At the end of a palletizing arm, this housing hangs on a crosswise pivot and carries the gripper's rotary drive, while a levelling rod keeps it upright. From the pivot, the vertical drive axis is 260 mm forward: a motor with a 130 mm flange, Ø110 spigot and four M8 screws on Ø145 stands on a face 25 mm below pivot height, and a reducer with a Ø131 spigot and sixteen M6 screws on Ø149 hangs from a face 104 mm below. The arm's Ø114 nose, 76 mm wide, swings from 17° up to 108° down between two Ø80 bearings that sit 56 to 76 mm either side of the middle; the rod's Ø38 pin is 323 mm forward and 244 mm up, its bearing side 100 mm to the near side. It carries 180 kg, 1 kN·m of drive torque and 4.3 kN in the rod, and holds an M18 × 1 switch facing the nose from the front, 15° below level; 400 a year. A cover with six M6 screws on Ø96 closes each bearing. The far side takes a terminal box on two M5 screws 76 mm apart, centred 156 mm forward and 18 mm down on a face 104 mm from the middle, with an M6 earth screw 228 mm forward and 36 mm down. It also takes a hose bracket on two M6 screws 26 mm apart, centred 312 mm forward and 10 mm down on a face 108 mm from the middle, and an M12 × 1.5 plug for the reducer's grease.

The drive, the pivot and the rod pin must keep their places to each other, so I put all three in one ductile iron sand casting. It is cast on its side and parted in its middle plane, which suits the fork. As drawn, though, the undersides of cup, neck and chin and the fork's round rims have no draft, over as much as 90 mm from the parting, and the pattern would tear the sand. They must lean 1.5° before it is made, which adds up to 2.4 mm of metal toward the middle. The rod pin's boss leans both ways from its own middle, 67.5 mm to the near side, so a flat parting would catch its inner half by 0.9 mm. At the horn the parting must step out to that middle, and the horn's edges, which have no draft either, must lean 1.5° from there. Widening the boss toward the cup instead would block the motor's way in.

The motor stands in an open cup with walls of 10 mm at the front and 9.2 mm at the sides. Inside, its round front has a radius of 92 mm, and the motor's flange, which reaches 84 mm at its corners, clears it. The rim drops on the far side, so plugs can be reached. Below the floor a neck carries the reducer, and both seats are cut square to the fork's bores.

The near wall rises into a horn for the rod pin, so the rod's 4.3 kN runs down a wall and not through a bolted arm. The fork's cheeks run from 41 to 88 mm either side, which leaves 3 mm beside the nose and room for bearing, seal and cover. A cast chin under the nose ties the cheeks together, and a post on the cup's floor holds the switch.

The model, in build123d:

```python
"""Wrist housing, about the middle of its pivot: -X is forward, Y is up, and Z, also called w, points to the near side. UP and DOWN run along Z, so here they mean near and far."""

import functools
import math
from collections import namedtuple
from build123d import *

WRIST_REACH = 260
FRONT_LEG, FRONT_LEG_ANGLE = 405, 143 # from the pivot to the rod pin: distance, and angle from +X
STOCK, DEEP_STOCK = 3, 1.75           # on the machined faces of castings, and in their deep bores
DRAFT = 1.5                           # of the rod pin's boss and the far side's pads, in degrees
BLEND = 6
PITCH = {3: 0.5, 4: 0.7, 5: 0.8, 6: 1, 8: 1.25, 10: 1.5, 12: 1.75, 14: 2, 16: 2}
TAP_DRILL = {3: 2.5, 4: 3.3, 5: 4.2, 6: 5, 8: 6.8, 10: 8.5, 12: 10.2, 14: 12, 16: 14}
UP = (0, 0, 1)
DOWN = (0, 0, -1)


def polar(radius, angle, centre=(0, 0)):
    return (centre[0] + radius * math.cos(math.radians(angle)), centre[1] + radius * math.sin(math.radians(angle)))


def around(count, first=0):
    return tuple(first + k * 360 / count for k in range(count))


FRONT_EYE = polar(FRONT_LEG, FRONT_LEG_ANGLE)
Pad = namedtuple("Pad", "at out size inner", defaults=(0,))                       # a faced round or (length, width); inner: no metal inside
Seat = namedtuple("Seat", "at out d depth cored lead", defaults=(0, 1))           # a bore, its diameter before this cut, and its lead-in
Groove = namedtuple("Groove", "at out d width")
Holes = namedtuple("Holes", "spots out d depth thread length pitch", defaults=(0, 0, 0))


def face_at(at, out):
    """The plane of a face. Its X is the piece's, or the piece's Y where the face looks along X."""
    across = Vector(0, 1, 0) if abs(out[0]) > 0.5 else Vector(1, 0, 0)
    out = Vector(out).normalized()
    return Plane(at, (across - out * across.dot(out)).normalized(), out)


def circle_of(at, out, pcd, angles):
    return [tuple(face_at(at, out).from_local_coords(polar(pcd / 2, a))) for a in angles]


def beside(at, dx, dy=0):
    return (at[0] + dx, at[1] + dy, at[2])


def tapped(spots, out, size, length, pitch=0):
    pitch = pitch or PITCH[size]
    return Holes(spots, out, TAP_DRILL[size] if pitch == PITCH.get(size) else size - pitch, length + math.ceil(2 * pitch), size, length, pitch)


def outline(points, plane=Plane.XY):
    """A face with corners (x, y), or (x, y, radius) where they are round."""
    ends = []
    for before, here, after in zip([points[-1], *points[:-1]], points, [*points[1:], points[0]]):
        corner = Vector(here[:2])
        if len(here) < 3 or not here[2]:
            ends.append([corner])
            continue
        a, b = (Vector(before[:2]) - corner).normalized(), (Vector(after[:2]) - corner).normalized()
        half = math.acos(a.dot(b)) / 2
        run = here[2] / math.tan(half)
        ends.append([corner + a * run, corner + (a + b).normalized() * (here[2] / math.sin(half) - here[2]), corner + b * run])
    edges = []
    for here, after in zip(ends, [*ends[1:], ends[0]]):
        if len(here) == 3:
            edges.append(Edge.make_three_point_arc(*here))
        if (after[0] - here[-1]).length > 1e-6:
            edges.append(Edge.make_line(here[-1], after[0]))
    face = Face(Wire(edges))
    return plane * (face if face.normal_at().Z > 0 else -face)


def oblong(x0, y0, x1, y1, radius=0, plane=Plane.XY):
    return outline([(x0, y0, radius), (x1, y0, radius), (x1, y1, radius), (x0, y1, radius)], plane)


def level(z):
    return Plane.XY.offset(z)


def spun(profile, place=Location()):
    """A solid of revolution about Z, from corners (radius, z) or (radius, z, fillet)."""
    return place * Solid.revolve(outline(profile, Plane.XZ), 360, Axis.Z)


def boss(at, d, z0, z1, parting, edge=2):
    """A round boss along Z, drafted both ways from the parting."""
    radius = lambda z: d / 2 - abs(z - parting) * math.tan(math.radians(DRAFT))
    waist = [(d / 2, parting)] if z0 < parting < z1 else []
    return spun([(0, z0), (radius(z0), z0, edge), *waist, (radius(z1), z1, edge), (0, z1)], Pos(*at))


def block(face, height, edge):
    """A prism with all edges of its ends rounded."""
    with BuildPart() as prism:
        extrude(face, height)
        fillet([e for f in prism.faces().filter_by(Plane(face)) for e in f.edges()], edge)
    return prism.part


def blend(casting, radius=BLEND):
    """Rounds the inside corners that the last feature left."""
    fillet(casting.edges(Select.NEW), radius)


def cutters(feature):
    """What a machined feature takes away."""
    if isinstance(feature, Holes):
        r, major = feature.d / 2, feature.thread / 2
        mouth = [(major, STOCK), (major, -feature.length), (r, -feature.length)] if major else [(r, STOCK)]
        profile = [(0, STOCK), *mouth, (r, -feature.depth), (0, -feature.depth - 0.6 * r)]
        return [spun(profile, face_at(spot, feature.out).location) for spot in feature.spots]
    plane = face_at(feature.at, feature.out)
    if isinstance(feature, Groove):
        return [Solid.make_cylinder(feature.d / 2, feature.width, plane.offset(-feature.width / 2))]
    if isinstance(feature, Seat):
        r, lead = feature.d / 2, feature.lead
        mouth = [(r + lead, STOCK + 0.5), (r + lead, 0), (r, -lead)] if lead else [(r, STOCK + 0.5)]
        return [spun([(0, mouth[0][1]), *mouth, (r, -feature.depth), (0, -feature.depth)], plane.location)]
    if isinstance(feature.size, tuple):
        length, width = feature.size
        return [Solid.extrude(oblong(-length / 2, -width / 2, length / 2, width / 2, 10, plane), plane.z_dir * 3 * STOCK)]
    return [spun([(feature.inner / 2, 0), (feature.size / 2, 0), (feature.size / 2, 3 * STOCK), (feature.inner / 2, 3 * STOCK)], plane.location)]


def machine(*features):
    """Cuts faces, seats and holes from the piece that is being built."""
    for feature in features:
        add(cutters(feature), mode=Mode.SUBTRACT)


Reducer = namedtuple("Reducer", "carrier body spigot flange z_flange z_seat z_end bore sun planet case_pcd case_screws case_m carrier_pcd carrier_screws carrier_m ratio")
J4_GEARS = Reducer(112, 136, 131, 165, 20, 43, 56, 26, 20, 42, 149, around(16, 11.25), 6, 76, around(6), 10, 46)
Motor = namedtuple("Motor", "frame flange body rear cap_d length spigot pcd m shaft_d shaft key stator rotor tip_m")
SMALL_MOTOR = Motor(130, 12, 135, 150, 84, 185, 110, 145, 8, 22, 40, 6, 112, 66, 6)
MOTOR_SCREWS = around(4, 45)
PLUG_M, PLUG_PITCH, PLUG_LENGTH = 12, 1.5, 10   # grease plugs, DIN 906


def plug_hole(spots, out, depth):
    return Holes(spots, out, PLUG_M - PLUG_PITCH, depth, PLUG_M, PLUG_LENGTH + 4, PLUG_PITCH)


def earth_hole(at, out):
    """For the screw of a link's own earth lead."""
    return tapped([at], out, 6, 12)


PIN_SEAT_D = 38
PIN_SINK = 15
BOSS_LENGTH = 65
EYE_BORE = 62
PIN_CORE = PIN_SEAT_D - 2 * STOCK
PinBoss = namedtuple("PinBoss", "face back sink bore")


def pin_boss(at, w, way):
    """The cuts of a boss whose face lies at w; the rod's eye lies toward way (1 or -1)."""
    back, out = (*at, w - way * BOSS_LENGTH), (0, 0, -way)
    return PinBoss(Pad((*at, w), (0, 0, way), 108, 20), Pad(back, out, 108, 20), Seat(back, out, EYE_BORE, PIN_SINK, PIN_CORE),
                   Seat((*at, w - way * (BOSS_LENGTH - PIN_SINK)), out, PIN_SEAT_D, BOSS_LENGTH - PIN_SINK + 1, PIN_CORE))


def core_pin(at, d, z0, z1):
    return spun([(0, z0), (d / 2, z0), (d / 2, z1), (0, z1)], Pos(*at))


J4_SEAL = (35, 52, 7)
JUNCTION_SCREWS, EARTH_BESIDE, JUNCTION_PAD = 76, (-72, -18), (-18, 128)   # a box's pad: its shift and length
SWITCH_ANGLE = 195
SMALL_EYE_D = 92
HORN_BOSS_W = 100
CUP_X, CUP_R, CUP_WALL, CUP_UNDER, CUP_FLOOR = -280, 103, 10, -71, -56
FORK_W, FORK_D, FORK_BORE, WRIST_COVER_D, WRIST_COVER_PCD = (41, 88), 118, 80, 110, 96
J4_Y, J4_MOTOR_Y, NECK_R = -147, -25, 83
CHIN, CHIN_HALF = [(-98, -60), (-66, -66, 40), (-32, -86, 24), (-10, -61, 2), (-38, -49, 40), (-56, -58)], 63   # ties the cheeks together under the forearm's nose
J4_SEAT_Y = J4_Y + J4_GEARS.z_seat
NEAR_WALL = [(-400, -80), (20, -80), (20, 50), (-56, 52, 100), (-200, 116, 330), (-290, 255), (-345, 255), (-352, 192), (-334, 150, 45), (-384, 82, 120), (-400, 40)]
FAR_WALL = [(320, 45), (112, 45, 20), (84, 8, 80), (24, -62, 80), (20, -130), (320, -130)]   # the rim falls toward the far side, as (y, w)
HOSE_PAD_AT, HOSE_SCREWS_APART = (-312, -10, -108), 26
WRIST_JUNCTION_AT = (-156, -18, -104)
SWITCH_M = 18
SWITCH_PITCH = 1
POST_R = (96, 110)
POST_HALF = 17
SIDEWAYS, UNDERSIDE = (0, 1, 0), (0, -1, 0)
J4_AXIS = lambda y: (-WRIST_REACH, y, 0)
WRIST_FORK = [Pad((0, 0, FORK_W[1]), UP, FORK_D + 4, 70), Pad((0, 0, -FORK_W[1]), DOWN, FORK_D + 4, 70)]
FORK_BORES = [Seat(pad.at, pad.out, FORK_BORE, 2 * FORK_W[1] + 1, FORK_BORE - 2 * DEEP_STOCK) for pad in WRIST_FORK]
WRIST_HORN = pin_boss(FRONT_EYE, HORN_BOSS_W, 1)
WRIST_PADS = [Pad(HOSE_PAD_AT, DOWN, (60, 50)), Pad(beside(WRIST_JUNCTION_AT, JUNCTION_PAD[0]), DOWN, (JUNCTION_PAD[1] + 8, 64))]
J4_SEAL_SEAT = Seat(J4_AXIS(-70), UNDERSIDE, J4_SEAL[1], 8, 40)
J4_PAD, J4_SPIGOT = Pad(J4_AXIS(J4_SEAT_Y), UNDERSIDE, 172, 120), Seat(J4_AXIS(J4_SEAT_Y), UNDERSIDE, J4_GEARS.spigot, 15, J4_GEARS.spigot - 2 * STOCK)
J4_MOTOR_PAD, J4_MOTOR_SPIGOT = Pad(J4_AXIS(J4_MOTOR_Y), SIDEWAYS, (134, 134)), Seat(J4_AXIS(J4_MOTOR_Y), SIDEWAYS, SMALL_MOTOR.spigot, 5, 102, 0)
WRIST_COVER_HOLES = [tapped(circle_of(pad.at, pad.out, WRIST_COVER_PCD, around(6, 30)), pad.out, 6, 12) for pad in WRIST_FORK]
J4_CASE_HOLES = tapped(circle_of(J4_AXIS(J4_SEAT_Y), SIDEWAYS, J4_GEARS.case_pcd, J4_GEARS.case_screws), UNDERSIDE, J4_GEARS.case_m, 14)
J4_MOTOR_HOLES = tapped(circle_of(J4_AXIS(J4_MOTOR_Y), SIDEWAYS, SMALL_MOTOR.pcd, MOTOR_SCREWS), SIDEWAYS, SMALL_MOTOR.m, 15)
HOSE_HOLES = tapped(circle_of(HOSE_PAD_AT, DOWN, HOSE_SCREWS_APART, (0, 180)), DOWN, 6, 11)
WRIST_JUNCTION_HOLES, WRIST_EARTH = tapped(circle_of(WRIST_JUNCTION_AT, DOWN, JUNCTION_SCREWS, (0, 180)), DOWN, 5, 9), earth_hole(beside(WRIST_JUNCTION_AT, *EARTH_BESIDE), DOWN)
J4_VENT = plug_hole([(-WRIST_REACH, -87, -NECK_R)], DOWN, 28)
SWITCH_HOLE = tapped([(*polar(POST_R[0], SWITCH_ANGLE), 0)], (*polar(-1, SWITCH_ANGLE), 0), SWITCH_M, POST_R[1] - POST_R[0] + 3, SWITCH_PITCH)
WRIST_HOLES = [*WRIST_COVER_HOLES, J4_CASE_HOLES, J4_MOTOR_HOLES, HOSE_HOLES, WRIST_JUNCTION_HOLES, WRIST_EARTH, J4_VENT, SWITCH_HOLE]


def cup_plan(y, wall=0):
    """The wrist seen from above: round at the front, and narrowing to the fork."""
    r, plane = CUP_R - wall, Plane((0, y, 0), (1, 0, 0), (0, 1, 0))
    return outline([(CUP_X - r, -r - 7, r - 1), (wall, wall - 82), (wall, 82 - wall), (CUP_X - r, r + 7, r - 1)], plane)


@functools.cache
def wrist_casting():
    upright = face_at(J4_AXIS(0), SIDEWAYS).location
    with BuildPart() as wrist:
        extrude(cup_plan(CUP_UNDER), 330)
        fillet(wrist.faces().sort_by(Axis.Y)[0].edges().filter_by(lambda e: e.center().X < -1), 12)
        extrude(outline(NEAR_WALL), 130, both=True, mode=Mode.INTERSECT)
        extrude(outline([(-190, -80), (-150, CUP_UNDER - 0.5, 100), (-20, -59, 100), (25, -48), (25, -80)]), 130, both=True, mode=Mode.SUBTRACT)
        add(block(cup_plan(CUP_FLOOR, CUP_WALL), 400, 5), mode=Mode.SUBTRACT)
        extrude(outline(FAR_WALL, Plane.YZ.offset(-400)), 345, mode=Mode.SUBTRACT)
        # Neck, fork and horn
        add(spun([(0, J4_SEAT_Y - STOCK), (NECK_R, J4_SEAT_Y - STOCK), (NECK_R, CUP_UNDER - 7, 12), (89, CUP_UNDER + 2), (0, CUP_UNDER + 2)], upright))
        blend(wrist)
        for way in (1, -1):
            add(spun([(0, way * FORK_W[0]), (FORK_D / 2, way * FORK_W[0]), (FORK_D / 2, way * (FORK_W[1] - 6), 4), (WRIST_COVER_D / 2 + 1, way * (FORK_W[1] + STOCK)), (0, way * (FORK_W[1] + STOCK))]))
        extrude(oblong(-78, -90, 70, 70, 0, level(-FORK_W[0])), 2 * FORK_W[0], mode=Mode.SUBTRACT)
        extrude(outline(CHIN), CHIN_HALF, both=True)
        add(boss(FRONT_EYE, SMALL_EYE_D, HORN_BOSS_W - BOSS_LENGTH - STOCK, HORN_BOSS_W + STOCK, HORN_BOSS_W - BOSS_LENGTH / 2))
        neck = Plane((0, 0, 0), (1, 0, 0), (0, 1, 0))
        loft([oblong(x0, -w1, x1, -w0, 4, neck.offset(y)) for y, x0, x1, w0, w1 in ((112, -292, -266, 91, 101), (150, -318, -264, 84, 100), (190, -346, -274, 62, 99), (228, -358, -292, 42, 97))])
        extrude(oblong(-64, -59, 64, 59, 8, face_at(J4_AXIS(CUP_FLOOR - 3), SIDEWAYS)), J4_MOTOR_Y - CUP_FLOOR + 3 + STOCK)
        blend(wrist)
        post = face_at(SWITCH_HOLE.spots[0], SWITCH_HOLE.out)
        extrude(outline([(POST_HALF, POST_HALF, 12), (POST_HALF, -POST_HALF, 12), (-35, -POST_HALF - 3), (-35, POST_HALF + 3)], post), POST_R[0] - POST_R[1])
        blend(wrist, BLEND / 2)
        for (x, y, w), half in ((HOSE_PAD_AT, (24, 17)), (WRIST_PADS[1].at, (JUNCTION_PAD[1] / 2, 26))):
            extrude(oblong(x - half[0], y - half[1], x + half[0], y + half[1], 5, level(w - STOCK)), 27, taper=-DRAFT)
        # Cored holes and the gear room
        r = J4_GEARS.spigot / 2 - STOCK
        add(spun([(0, -120), (r, -120), (r, J4_SEAT_Y + 12), (58, J4_SEAT_Y + 12), (57, -70, 4), (20, -70), (20, -58), (50, -50, 5), (52, 0), (0, 0)], upright), mode=Mode.SUBTRACT)
        extrude(oblong(-80, -28, -58, 28, 8, face_at((0, -80, 0), SIDEWAYS)), 30, mode=Mode.SUBTRACT)
        add([core_pin((0, 0), FORK_BORES[0].cored, -100, 100), core_pin(FRONT_EYE, PIN_CORE, 20, 110)], mode=Mode.SUBTRACT)
    return wrist.part


with BuildPart() as wrist:
    add(wrist_casting())
    machine(*WRIST_FORK, *FORK_BORES, *WRIST_HORN, *WRIST_PADS, J4_PAD, J4_SPIGOT, J4_SEAL_SEAT, J4_MOTOR_PAD, J4_MOTOR_SPIGOT, *WRIST_HOLES)

result = wrist.part
```
